- Links a drive wheel's motor to its first gear and its brake. 3,000 rpm; 4.8 N m peak drive, 8 N m braking.
- Stations in mm from the tread's middle, brake side negative.
- Motor shaft: 19 mm, end at −43, key 6 × 6 × 22. The motor's bearings support this end.
- Motor-side oil seal: 32 mm land, −28 to −21.
- Driven gear: module 2, 64 teeth, 20°, shift −0.35, centres 77, −80 to −65.
- Housing walls: −61, with a 38 mm hole; −83, with a 28 mm hole.
- Bearing 6003 (17 × 35 × 10): −96 to −86. It must hold the shaft endwise.
- Brake-side seal: 17 mm land, −106 to −99.
- Brake hub: bore 15, −133 to −115, key 5 × 5 × 14, held endwise.
- Assembly: enters from the motor side.
- 600 a year.

The shaft slides in from the motor side, so its working diameters shrink toward the brake: 32 mm socket, 31.4 mm pinion, 17 mm journal, 15 mm hub seat. Seals and bought parts set these, not strength: 8 N m on the 15 mm seat, less its 3 mm keyseat, is about 24 MPa in shear.

A keyed socket takes the motor's shaft, with 1 mm left at its end. This saves a coupling and lets the motor's bearings carry that end. A relief of 26 mm diameter at the bottom gives the broach chip room and still leaves a 3 mm wall.

The centres and the 64-tooth gear call for 13 teeth, shifted by +0.35 against undercut. They are cut on the shaft and run from −81 to −63. That covers the gear's full width and stays 2 mm off both cast walls.

Circlip grooves beside the 6003 and the brake hub hold both endwise.

16MnCr5 is turned, bored, broached, hobbed and case hardened; the seats and seal lands are ground.

The part in CadQuery (millimetres):

```python
"""Pinion shaft."""

import math
import cadquery as cq

KEYS = {5: (5, 3, 2.3), 6: (6, 3.5, 2.8), 8: (7, 4, 3.3), 10: (8, 5, 3.3)}  # DIN 6885 by width: height, depth in the shaft, depth in the hub
LEAD_IN = 0.5
SLIP = 0.04  # off the diameter of a pilot
SEAT = 0.01  # on the diameter of a shaft in a ball bearing, k6
BACKLASH = 0.1  # off each tooth
PRESSURE_ANGLE = 20
MODULE = 2
PINION_TEETH = 13
SHIFT = 0.35
PINION_TIP_R = MODULE * (PINION_TEETH / 2 + 1 + SHIFT)
NECK_R = 11  # run-out of the hob
SHAFT_BEARING, SHAFT_BEARING_AT = (17, 35, 10), -96  # 6003
SHAFT_SHOULDER = SHAFT_BEARING_AT + SHAFT_BEARING[2]
SHAFT_TEETH = (-81, -63)  # both ends stay clear of the gear room's cast walls
SOCKET_FROM, SOCKET_TO, SOCKET_D, SOCKET_FLOOR, SOCKET_DRILL = -47, -19, 32, -44, 18
SOCKET_RELIEF = (6, 13)  # chip room of the broach: width, radius
HUB_FROM, HUB_TO, HUB_BORE, SHAFT_END = -133, -115, 15, -137
HUB_KEY = (5, 14)
SHAFT_GROOVE, HUB_GROOVE_D, BEARING_GROOVE_D = 1.1, 14.3, 16.2  # DIN 471 15 and 17
TRACTION_SHAFT = (19, 35)
TRACTION_KEY = (6, 22)


def polar(radius, angle):
    return radius * math.cos(math.radians(angle)), radius * math.sin(math.radians(angle))


def chamfered(points):
    """An outline of (x, y) corners; (x, y, c) is a corner broken by c."""
    out = []
    for k, point in enumerate(points):
        if len(point) == 2:
            out.append(point)
            continue
        for other in (points[k - 1], points[(k + 1) % len(points)]):
            share = point[2] / math.dist(point[:2], other[:2])
            out.append((point[0] + (other[0] - point[0]) * share, point[1] + (other[1] - point[1]) * share))
    return out


def flank(module, count, shift, thinning, radius):
    """Half the angle that an involute tooth spans at this radius."""
    involute = lambda angle: math.tan(angle) - angle
    pressure, pitch_r = math.radians(PRESSURE_ANGLE), module * count / 2
    thick = module * (math.pi / 2 + 2 * shift * math.tan(pressure)) - thinning
    return math.degrees(thick / (2 * pitch_r) + involute(pressure) - involute(math.acos(min(1, pitch_r * math.cos(pressure) / radius))))


def teeth(outline, module, count, shift, tip):
    """Draw the outline of a spur gear with a tooth on +X."""
    pitch_r = module * count / 2
    root = pitch_r + module * (shift - 1.25)
    foot = max(root, pitch_r * math.cos(math.radians(PRESSURE_ANGLE)))
    side = [(r, flank(module, count, shift, BACKLASH, r)) for r in (foot, 0.55 * foot + 0.45 * tip, tip)]
    for k in range(count):
        turn = 360 * k / count
        rise, fall = ([polar(r, turn + way * angle) for r, angle in side] for way in (-1, 1))
        start, end = polar(root, turn - side[0][1]), polar(root, turn + side[0][1])
        outline = outline.lineTo(*start) if k else outline.moveTo(*start)
        if foot > root:
            outline = outline.lineTo(*rise[0])
        outline = (
            outline.threePointArc(rise[1], rise[2])
            .threePointArc(polar(tip, turn), fall[2])
            .threePointArc(fall[1], fall[0])
        )
        if foot > root:
            outline = outline.lineTo(*end)
    return outline.close()


def tooth_gaps(module, count, shift, low, high):
    """What the hob takes away between two heights."""
    blank = cq.Workplane("XY", origin=(0, 0, low)).circle(module * (count / 2 + 2 + shift))
    return teeth(blank, module, count, shift, tip=module * (count / 2 + 1.05 + shift)).extrude(high - low)


HUB_SEAT_R, SHAFT_JOURNAL, SOCKET_BORE_R = HUB_BORE / 2 - SLIP / 4, (SHAFT_BEARING[0] + SEAT) / 2, TRACTION_SHAFT[0] / 2
PINION_SHAFT = [(0, SHAFT_END), (HUB_SEAT_R, SHAFT_END, LEAD_IN), (HUB_SEAT_R, HUB_TO), (SHAFT_JOURNAL, HUB_TO, LEAD_IN), (SHAFT_JOURNAL, SHAFT_SHOULDER),
                (NECK_R - 0.5, SHAFT_SHOULDER), (NECK_R - 0.5, SHAFT_TEETH[0]), (PINION_TIP_R, SHAFT_TEETH[0], LEAD_IN), (PINION_TIP_R, SHAFT_TEETH[1]), (NECK_R, SHAFT_TEETH[1]),
                (NECK_R, SOCKET_FROM), (SOCKET_D / 2, SOCKET_FROM), (SOCKET_D / 2, SOCKET_TO, 1), (SOCKET_BORE_R, SOCKET_TO, LEAD_IN), (SOCKET_BORE_R, SOCKET_FLOOR), (SOCKET_DRILL / 2, SOCKET_FLOOR), (0, SOCKET_FLOOR - 0.3 * SOCKET_DRILL)]
SHAFT_GROOVES = [(HUB_GROOVE_D / 2, HUB_FROM - SHAFT_GROOVE), (BEARING_GROOVE_D / 2, SHAFT_BEARING_AT - SHAFT_GROOVE)]
HUB_KEY_AT = (HUB_FROM + HUB_TO) / 2

shaft = cq.Workplane("XZ").polyline(chamfered(PINION_SHAFT)).close().revolve(360, (0, 0), (0, 1))
for radius, z in SHAFT_GROOVES:
    shaft = shaft.cut(cq.Workplane("XY", origin=(0, 0, z)).circle(NECK_R).circle(radius).extrude(SHAFT_GROOVE))
shaft = shaft.cut(cq.Workplane("XY", origin=(0, 0, SOCKET_FLOOR)).circle(SOCKET_RELIEF[1]).extrude(SOCKET_RELIEF[0]))
shaft = shaft.cut(tooth_gaps(MODULE, PINION_TEETH, SHIFT, *SHAFT_TEETH))

keyseat = (
    cq.Workplane("YZ", origin=(HUB_BORE / 2 - KEYS[HUB_KEY[0]][1], 0, HUB_KEY_AT))
    .slot2D(HUB_KEY[1], HUB_KEY[0], 90)
    .extrude(KEYS[HUB_KEY[0]][0])
)
keyway = cq.Workplane("XY", origin=(0, 0, SOCKET_FLOOR + 1)).box(
    SOCKET_BORE_R + KEYS[TRACTION_KEY[0]][2], TRACTION_KEY[0], SOCKET_TO - SOCKET_FLOOR, centered=(False, True, False)
)

result = shaft.cut(keyseat).cut(keyway)
```
